- The lower clamping plate of a small quadcopter, and the floor of its camera bay.
- Datum: the craft's middle, nose toward −y.
- Four arms lie on it, 38° from the x axis. M3 screws pull them down at (±8.5, ±6.7) and (±23.8, ±18.6), about 2,000 N each, with a 9 mm washer below each.
- Four 6 mm hexagon posts stand on it at (±15, −26.6) and (±12.2, −65.7), held by M3 screws from below.
- Propellers sweep circles of 63.5 mm radius about (±85.1, ±66.5); stay at least 2 mm clear.
- Screw heads 5.7 mm across, in a plate above, must stay reachable from below at (±15, 26.6).
- In flight the nose pair of posts takes 12.5 N.
- Outdoors, wet grass; 800 a year, cheaply made.

This is a flat part with many holes and a modest load, so it is routed from 3 mm phenolic sheet, which is cheap and needs no tooling.

A lobe follows each arm to about 37 mm from the middle. That gives the outer 9 mm washer a full seat, with about 2 mm of sheet or more all round. Between the front and rear lobes the edge is drawn in to a waist, where nothing needs support.

Forward of the arms the plate narrows to a nose that passes the propeller circles by about 4 mm. The 12.5 N on the nose posts acts 39 mm ahead of the next pair of holes and causes about 7 MPa there.

Behind the arms the plate stops early and leaves the two screw heads clear by about 2 mm. All holes are 3.2 mm. The eight clamp holes have a 0.3 mm lead-in below, where the screws enter.

The model, in build123d:

```python
"""Front plate."""

import math
from build123d import *

ARM_ANGLE = 38  # from the cross axis
ARM_WAYS = (ARM_ANGLE, 180 + ARM_ANGLE, -ARM_ANGLE, 180 - ARM_ANGLE)  # of Arm-1 to Arm-4
CLAMP_AT = (10.8, 30.2)  # inner and outer clamp screw, along the arm
END_POST = (12.2, 65.7)  # standoffs at nose and tail; a 19 mm camera sits behind the nose pair in the owner's TPU mount, its lens between them
MID_POST = (15, 26.6)  # standoffs before and behind the stack
CLEAR_D = 3.2  # ISO 273, fine
LEAD_IN = 0.3  # at the mouths that a clamp screw enters
CORNER_R = 2
PLATE_T = 3
PLATE_CHAMFER = 0.5
LOBE_TIP, LOBE_SHOULDER, LOBE_W = 37.6, 34.6, 12  # along and across the arm
WAIST = (21, 4.8, 3)  # between a front and a rear lobe
CLAMP_END = [(0, 18.3, 40), (14.5, 20.4, 10)]  # where a lower plate stops beyond the clamp
NOSE_Y = -70.3
NOSE = [(14.3, NOSE_Y, CORNER_R), (17, -67.3, CORNER_R)]
NOSE_ROOT = (19.4, -38, 5)


def turned(x, y, angle):
    c, s = math.cos(math.radians(angle)), math.sin(math.radians(angle))
    return x * c - y * s, x * s + y * c


def pair(x, y):
    return [(-x, y), (x, y)]


def forward(corners):
    """The same run of corners on the other side of the cross axis."""
    return [(x, -y, r) for x, y, r in reversed(corners)]


def both_sides(half):
    return half + [(-x, y, r) for x, y, r in reversed(half) if x]


CLAMP_HOLES = [turned(along, 0, way) for way in ARM_WAYS for along in CLAMP_AT]
FRONT_POSTS = [p for x, y in (END_POST, MID_POST) for p in pair(x, -y)]
LOBE = [(*turned(along, across, ARM_ANGLE), r) for along, across, r in
        ((LOBE_SHOULDER, -LOBE_W / 2, CORNER_R), (LOBE_TIP, 0, 3), (LOBE_SHOULDER, LOBE_W / 2, 3))]


def outline(corners):
    """A polygon with each corner rounded to its own radius."""
    with BuildSketch() as shape:
        Polygon(*[(x, y) for x, y, _ in corners], align=None)
        for x, y, r in corners:
            fillet(shape.vertices().sort_by_distance((x, y, 0))[0], r)
    return shape.sketch


def front_outline():
    rear_end = [*LOBE, *reversed(CLAMP_END)]
    return outline(both_sides([*NOSE, NOSE_ROOT, *forward([WAIST, *LOBE[:2]]), WAIST, *rear_end]))


def from_below(places, z):
    return [Location((x, y, z), (180, 0, 0)) for x, y in places]


def rims(piece):
    """All edges of the two flat faces."""
    levels = piece.edges().group_by(Axis.Z)
    return levels[0] + levels[-1]


with BuildPart() as plate:
    extrude(front_outline(), PLATE_T)
    chamfer(rims(plate), PLATE_CHAMFER)
    with Locations(*FRONT_POSTS):
        Hole(CLEAR_D / 2)
    with Locations(*from_below(CLAMP_HOLES, 0)):
        CounterSinkHole(CLEAR_D / 2, CLEAR_D / 2 + LEAD_IN, counter_sink_angle=90)

result = plate.part
```
